- All four left legs of a rolling toy spider; they wag and carry no weight.
- Datum: a fixed upright post, its foot 19.5 mm above the floor. It tapers from 7.4 to 5 mm over 9 mm. A 7 mm screw washer sits 9.3 mm above the foot.
- Drive: a 4 mm crosswise crank pin, reaching from 10.8 to 15.5 mm inboard of the post's axis. It circles at 1.8 mm radius about a centre 14 mm above the floor, level with the post fore and aft.
- The pin stands on the outer face of a 28 mm wheel, in a pan that is open above. The pan's rim is 19 mm and its bottom 9 mm above the floor; its side wall stands 9 mm inboard.
- The front tip sweeps at least 12 mm, clears the floor and stays within 50 mm outboard of the post.
- A body wall stands 18.8 mm inboard, ahead of the post. A crosswise wall, 17 mm ahead of the post, ends 10.4 mm inboard.
- Load: 10 N on the front tip, upward, downward or rearward. Bending is fine; breaking is not.
- 100,000 a year, without side actions.

One moulding replaces four legs and their links. Polypropylene bends far before it breaks.

An upright fork takes the pin 12.5 mm inboard, so without play the comb would swing asin(1.8 / 12.5) = 8.3° each way. The pin has 0.2 mm of play on either side and the hub 0.1 mm round its post, which leaves at least asin(1.5 / 12.5) = 6.9°. The front tip is 58 mm from the post and so sweeps at least 2 × 58 × 1.5 / 12.5 = 13.9 mm, over the 12 mm needed. The fork's jaws are round and 4.4 mm apart, which keeps the play alike at every angle.

The hub is 9 mm high with a tapered bore, 0.2 mm over the post, and leaves 0.3 mm under the washer. A spine, 4.4 mm wide and 7 mm high, joins the legs, with a gusset to the drive arm.

A load on the tip twists the thigh. An open channel there would weaken it, so the thigh has only 2 mm pockets with webs between them. Shin and claw are cored by a channel from below. Root and knee stay solid. I estimate up to 29 MPa at 10 N, close to yield, so this needs a test. A stepped parting follows the legs.

The model, in CadQuery:

```python
"""Left leg comb. The origin lies on the floor under the post's axis; x points outboard, -y ahead and z up."""

import math
import cadquery as cq

DRAFT = 0.6  # degrees
PLAY = 0.2  # between mouldings
END_PLAY = 0.3  # of what turns
WHEEL_D = 28
ROOT_Z = 23
LEGS = [
    ([(-7, -51, ROOT_Z), (2.5, -54.5, 21.7), (11.5, -55, 22), (20, -53, 21.7), (27.7, -49.6, 16), (32.5, -47.3, 10.2), (35.7, -45.7, 3.9)], [(3, 3.3, 3.5), (3.7, 4.6, 3.4), (3.3, 2.9, 1.4)]),
    ([(-5.2, -38, ROOT_Z), (1, -40.3, 24.5), (7, -42.5, 25), (11, -43, 23), (14, -43.5, 19), (16.3, -43.8, 14), (17.7, -44, 9)], [(2.8, 3.4, 3.2), (3.2, 3.4, 2.8), (2.8, 2.5, 1.4)]),
    ([(-3.7, -27, ROOT_Z), (4, -30.3, 25.8), (11.5, -34, 26.5), (15.5, -35, 24), (18.5, -36, 19.5), (20.7, -36.5, 14), (22, -37, 8)], [(2.8, 3.4, 3.2), (3.2, 3.4, 2.8), (2.8, 2.5, 1.4)]),
    ([(-2, -15, ROOT_Z), (2.3, -16.7, 24.5), (6.7, -19.3, 26.6), (13.5, -23, 27), (19, -26.5, 22), (22, -28.5, 15), (23.5, -29.5, 7.5)], [(2.8, 3.1, 3.3), (3.4, 4, 3), (3, 2.6, 1.4)]),
]
KNUCKLE_W, KNEE_DEPTH = 0.7, 0.5
ANKLE_DEPTH = 0.2  # shallow, so that the steep claw strips out of the mould
LEG_WALL, LEG_CORED_TO = 1.7, 2.6  # legs are cored from below until they are this slim
POCKET_D, POCKET_PITCH, ROOT_SOLID, KNEE_SOLID = 2, 4, 6, 2.5  # the last two along the leg, from the spine's middle and each way from the knee
SPINE_T, SPINE_R, COMB_HALF_H, COMB_HUB_D, COMB_HUB_TOP_D, COMB_HUB_H = 4.4, 1.2, 3.5, 11.2, 8.6, 9
WEB_L, WEB_W, WEB_T = 26, 8.5, 1.8  # gusset between drive arm and spine
POST_D = 5
POST_FOOT_D = 7.4
POST_ROOT_R = 0.5
FORK_ARM, FORK_GAP, FORK_DEPTH, JAW_R, ARM_T = 12.5, 4.4, 8, 1.8, 3.4
PRONG_W, PRONG_T, PRONG_Z = 5.5, 2.8, 10.5
AXLE_Z = WHEEL_D / 2
COMB_FOOT_Z = ROOT_Z - COMB_HALF_H
POST_TOP_Z = COMB_FOOT_Z + COMB_HUB_H + END_PLAY
UP = cq.Vector(0, 0, 1)


def level(z):
    return cq.Workplane("XY", origin=(0, 0, z))


def slope(height, angle=DRAFT):
    return abs(height) * math.tan(math.radians(angle))


def peg(d, z0, z1, draft=DRAFT):
    """A round boss or core pin, d across at z0, that narrows toward z1 (widens, if the draft is negative)."""
    return turned([(0, z0), (d / 2, z0), (d / 2 - slope(z1 - z0, draft), z1), (0, z1)])


def turned(profile):
    """A solid of revolution about z through the points (r, z)."""
    return cq.Workplane("XZ").polyline(profile).close().revolve(360, (0, 0, 0), (0, 1, 0))


SPINE_WAY = cq.Vector(*LEGS[0][0][0][:2]).normalized()
SPINE_OUT = UP.cross(SPINE_WAY)


def leg_line(points):
    points = [cq.Vector(*p) for p in points]
    return cq.Edge.makeSpline(points, tangents=[SPINE_OUT, (points[-1] - points[-2]).normalized()])


def leg_joints(points):
    """Where root, knee, ankle and tip lie along the leg, from 0 to 1."""
    line = leg_line(points)

    def along(n):
        # the spline's parameter runs with the chords between its points
        chords = sum(math.dist(a, b) for a, b in zip(points[:n], points[1 : n + 1]))
        return line.trim(0, chords).Length() / line.Length()

    return [0, along(2), along(4), 1]


def swell(radii, s):
    """A segment's radius at s, from 0 to 1, between those of its start, middle and end."""
    return radii[0] * (1 - s) * (1 - 2 * s) + 4 * radii[1] * s * (1 - s) + radii[2] * s * (2 * s - 1)


def leg(points, radii):
    """Thigh, shin and claw, with a groove at each knuckle and a blunt tip."""
    line, joints = leg_line(points), leg_joints(points)
    gap = KNUCKLE_W / line.Length()

    def across(t):
        way = line.tangentAt(t)
        return cq.Plane(origin=line.positionAt(t), xDir=way.cross(way.cross(UP)), normal=way).location

    def ring(t, r):
        return cq.Wire.makeCircle(r, cq.Vector(0, 0, 0), UP).moved(across(t))

    pieces = []
    last = None
    for k, segment in enumerate(radii):
        start, end = joints[k] + gap * (k > 0), joints[k + 1] - gap * (k < 2)
        rings = [ring(start + (end - start) * n / 6, swell(segment, n / 6)) for n in range(7)]
        if k > 0:
            groove = ring(joints[k], min(radii[k - 1][2], segment[0]) - (KNEE_DEPTH if k == 1 else ANKLE_DEPTH))
            pieces.append(cq.Solid.makeLoft([last, groove, rings[0]], True))
        pieces.append(cq.Solid.makeLoft(rings))
        last = rings[-1]
    pieces.append(cq.Solid.makeSphere(radii[2][2], cq.Vector(0, 0, 0), UP, 0, 90, 360).moved(across(1)))

    part = cq.Workplane(obj=pieces[0])
    for piece in pieces[1:]:
        part = part.union(cq.Workplane(obj=piece))
    return part


def leg_groove(points, radii):
    """The channel that cores shin and claw out from below, so that their wall is even."""
    line, joints = leg_line(points), leg_joints(points)

    def radius(t):
        k = sum(t > joint for joint in joints[1:3])
        return swell(radii[k], (t - joints[k]) / (joints[k + 1] - joints[k]))

    start = joints[1] + KNEE_SOLID / line.Length()
    end = max(n / 100 for n in range(100) if radius(n / 100) > LEG_CORED_TO)
    stations = [start + (end - start) * n / 11 for n in range(12)]
    sections = []
    for t in stations:
        spot, way = line.positionAt(t), line.tangentAt(t)
        flat = cq.Vector(way.x, way.y, 0).normalized()
        half = sum(radius(min(max(t + step, 0), 1)) for step in (-0.05, 0, 0.05)) / 3 - LEG_WALL
        roof, depth = half / flat.dot(way), spot.z + COMB_HALF_H
        tilt = {stations[0]: -0.02, stations[-1]: 0.02}.get(t, 0)
        plane = cq.Plane(origin=spot, xDir=UP.cross(flat), normal=flat + cq.Vector(0, 0, tilt))
        foot = half + slope(depth, 2)
        arch = cq.Edge.makeSpline(
            [cq.Vector(x, y, 0) for x, y in [(half, 0), (0.72 * half, 0.7 * roof), (0, roof), (-0.72 * half, 0.7 * roof), (-half, 0)]],
            tangents=[cq.Vector(half - foot, depth, 0).normalized(), cq.Vector(half - foot, -depth, 0).normalized()],
        )
        skirt = cq.Wire.makePolygon([cq.Vector(x, y, 0) for x, y in [(-half, 0), (-foot, -depth), (foot, -depth), (half, 0)]])
        sections.append(cq.Wire.assembleEdges([arch, *skirt.Edges()]).moved(plane.location))
    return cq.Solid.makeLoft(sections)


def thigh_pockets(points, radii):
    """A row of round pockets from below, each up to the leg's centre line."""
    line = leg_line(points)
    run = leg_joints(points)[1] * line.Length() - KNEE_SOLID - POCKET_D / 2 - ROOT_SOLID
    gaps = round(run / POCKET_PITCH)
    spots = [line.positionAt((ROOT_SOLID + run * k / max(gaps, 1)) / line.Length()) for k in range(gaps + 1)]
    return [peg(POCKET_D, p.z, p.z - 2 * COMB_HALF_H, -2).translate((p.x, p.y, 0)).val() for p in spots]


def leg_cores():
    """All that the mould's core takes out of the four legs."""
    return [core for points, radii in LEGS for core in (*thigh_pockets(points, radii), leg_groove(points, radii))]


def fork_slot():
    """The room for the crank pin, between two round jaws that leave it the same play at every swing."""
    top, centre = PRONG_Z + FORK_DEPTH, FORK_GAP / 2 + JAW_R
    jaw = turned([(0, PRONG_Z), (JAW_R - 0.4, PRONG_Z), (JAW_R - slope(AXLE_Z - PRONG_Z - 0.8), PRONG_Z + 0.8), (JAW_R + slope(top - AXLE_Z), top), (0, top)])
    return (
        level(PRONG_Z)
        .rect(2 * PRONG_T, 2 * centre)
        .extrude(FORK_DEPTH)
        .cut(jaw.translate((0, centre, 0)))
        .cut(jaw.translate((0, -centre, 0)))
    )


def post_cone(more):
    """The tapered post of a comb with its rounded root, as a solid; with more, the bore that turns on it."""
    foot, top, z = POST_FOOT_D / 2 + more, POST_D / 2 + more, COMB_FOOT_Z
    return (
        cq.Workplane("XZ")
        .moveTo(top, POST_TOP_Z - END_PLAY)
        .lineTo(foot, z + POST_ROOT_R)
        .tangentArcPoint((foot + POST_ROOT_R, z), relative=False)
        .lineTo(0, z)
        .lineTo(0, POST_TOP_Z - END_PLAY)
        .close()
        .revolve(360, (0, 0, 0), (0, 1, 0))
    )


def post_bore():
    return post_cone(PLAY / 2)


def comb_blank():
    """The left comb before its legs are cored: hub, spine, fork and four legs."""
    spine_l = cq.Vector(*LEGS[0][0][0][:2]).Length + SPINE_T / 2
    middle = SPINE_WAY * (spine_l / 2)
    spine = (
        level(ROOT_Z)
        .pushPoints([(middle.x, middle.y)])
        .slot2D(spine_l + SPINE_T, SPINE_T, math.degrees(math.atan2(SPINE_WAY.y, SPINE_WAY.x)))
        .extrude(COMB_HALF_H, taper=1)
    )
    spine = spine.union(spine.mirror("XY", (0, 0, ROOT_Z))).faces("<Z or >Z").edges().fillet(SPINE_R)
    hub = turned([
        (0, COMB_FOOT_Z),
        (COMB_HUB_D / 2 - slope(COMB_HALF_H, 1), COMB_FOOT_Z),
        (COMB_HUB_D / 2, ROOT_Z),
        (COMB_HUB_TOP_D / 2, COMB_FOOT_Z + COMB_HUB_H),
        (0, COMB_FOOT_Z + COMB_HUB_H),
    ])
    drive_arm = (
        level(ROOT_Z)
        .polyline([(-FORK_ARM, PRONG_W + 1), (-FORK_ARM, -PRONG_W - 1), (0, -COMB_HUB_TOP_D / 2), (0, COMB_HUB_TOP_D / 2)])
        .close()
        .extrude(-ARM_T, taper=1)
    )
    web_end, web_root = SPINE_WAY * WEB_L - SPINE_OUT * (SPINE_T / 4), SPINE_WAY * PRONG_W
    gusset = (
        level(ROOT_Z)
        .polyline([(-WEB_W, -PRONG_W + 1), (web_end.x, web_end.y), (web_root.x, web_root.y)])
        .close()
        .extrude(-WEB_T, taper=1)
    )
    fork = (
        level(ROOT_Z)
        .pushPoints([(-FORK_ARM, 0)])
        .slot2D(FORK_GAP + 2 * PRONG_W, PRONG_T, 90)
        .extrude(PRONG_Z - ROOT_Z, taper=DRAFT)
    )
    part = (
        spine.union(hub)
        .union(drive_arm)
        .union(gusset)
        .union(fork)
        .cut(fork_slot().translate((-FORK_ARM, 0, 0)))
        .cut(post_bore())
    )
    for points, radii in LEGS:
        part = part.union(leg(points, radii))
    return part


def make_left_comb():
    return cq.Workplane(obj=comb_blank().val().cut(*leg_cores()).clean())


result = make_left_comb()
```
